- Outer part of a test hand's middle finger, from the middle joint to the fingertip. An exoskeleton sleeve moves it.
- Datum: the joint pin, along y. z points to the fingertip, x out of the back of the finger.
- Inner segment: a fork with a 6.4 mm slot, room for a 7 mm radius about the pin, and a fixed 3 mm pin. Its shoulders fall away from the pin at 35°. The joint bends 43° toward the palm.
- Sleeve: bore 18.4 mm in x and 17.4 mm in y, from z 2.3 to 32, closed all round only above z 21.3. Its near end is hinged to the inner segment's sleeve, on the pin's axis. It slides on over the fingertip and must sit without rattling.
- The finger being copied is 15.5 mm thick and ends at z 51. Its last joint may stay stiff.
- The sleeve presses with up to 22 N at z 16.
- 20 a year, indoors.

Since the last joint may stay stiff, I make the whole outer finger one solid shape, filament-printed upright in PLA. It stands on its round tongue, which touches the bed only along a line, so it needs a brim, and supports under the tongue and the shoulders. Their traces are trimmed smooth, as the joint has only 0.4 mm of play there.

The finger is 15.5 mm thick but the sleeve's bore is 18.4 x 17.4 mm. A swelling of 18 x 17 mm between z 22.5 and 26 fills the closed ring with 0.2 mm a side. Its flanks taper, so the sleeve slides over it. The sleeve's hinge steadies its other end.

At the joint the piece ends in a tongue 6 mm wide with a 7 mm radius. Its 3.2 mm hole turns freely on the pin that is fixed in the fork. The shoulders beside the tongue slope at 35°, as do the fork's, which leaves 70° for the bend of 43°.

Past the sleeve the finger narrows to a rounded tip. A flat for the nail and a shallow slot at the last joint are shape only.

CAD program (CadQuery, mm):

```python
"""Middle outer phalanx."""

import math
import cadquery as cq

TONGUE_HOLE = 3.2
TIP, WIDTH, DEPTH, FINGER_D = 51, 21, 22, 15.5
TONGUE_W, PIP_R, JOINT_PLAY, JOINT_NOTCH = 6, 7, 0.4, 35
SLEEVE_WALL = 1.8
SLEEVE_L = 32
END_RING = 10.5
SLIP = 0.4  # play of the sleeve on the finger, half of it on each side


def joint_end(body, x, z, r, way):
    """Ends a digit's segment round its pin as a tongue, with room to bend. way: 1 at its top, -1 at its bottom."""
    shoulder = z - way * 25 * math.tan(math.radians(JOINT_NOTCH))
    pin = cq.Workplane("XZ", origin=(x, 0, z))
    waste = (
        cq.Workplane("XZ")
        .polyline([(x, z), (x - 25, shoulder), (x - 25, z + way * 25), (x + 25, z + way * 25), (x + 25, shoulder)])
        .close()
        .extrude(20, both=True)
        .cut(pin.circle(r).extrude(21, both=True))
    )
    body = body.cut(waste)
    for s in (1, -1):
        room = (
            cq.Workplane("XZ", origin=(x, s * TONGUE_W / 2, z))
            .circle(r + JOINT_PLAY)
            .extrude(-s * (20 - TONGUE_W / 2))
        )
        body = body.cut(room)
    hole = cq.Workplane("XZ", origin=(x, 0, z)).circle(TONGUE_HOLE / 2).extrude(20, both=True)
    return body.cut(hole)


r, end_r = FINGER_D / 2, FINGER_D / 3
finger = (
    cq.Workplane(cq.Plane((0, 0, -8), (-1, 0, 0), (0, 0, 1)))
    .circle(r)
    .workplane(offset=SLEEVE_L - 4 + 8)
    .circle(r)
    .workplane(offset=TIP - SLEEVE_L + 4)
    .center(-1.4, 0)
    .circle(end_r)
    .loft(ruled=True)
    .edges(">Z")
    .fillet(3.5)
)

full = [size / 2 - SLEEVE_WALL - SLIP / 2 for size in (DEPTH, WIDTH)]
sections = [
    cq.Sketch()
    .rect(2 * radii[0], 2 * radii[1])
    .vertices()
    .fillet(min(radii) - 0.5)
    .reset()
    .moved(cq.Location((0, 0, SLEEVE_L - END_RING + z)))
    for z, radii in ((-3, [r - 0.5] * 2), (1, full), (4.5, full), (7, [r - 1] * 2))
]
knuckle = cq.Workplane("XY").placeSketch(*sections).loft(ruled=True)  # the last knuckle fills the sleeve's end ring

nail = (
    cq.Workplane("XZ")
    .polyline([(r, TIP - 16), (r + 3, TIP - 16), (r + 3, TIP + 1), (end_r - 0.4, TIP + 1), (r - 1.1, TIP - 14)])
    .close()
    .extrude(r, both=True)
)

# slot of the last joint
slot = (
    cq.Workplane("XY")
    .box(DEPTH - (r - 1.5), TONGUE_W, 5, centered=(False, True, False))
    .translate((r - 1.5, 0, SLEEVE_L - 3.5))
)

result = joint_end(finger.union(knuckle).cut(nail).cut(slot), 0, 0, PIP_R, -1)
```
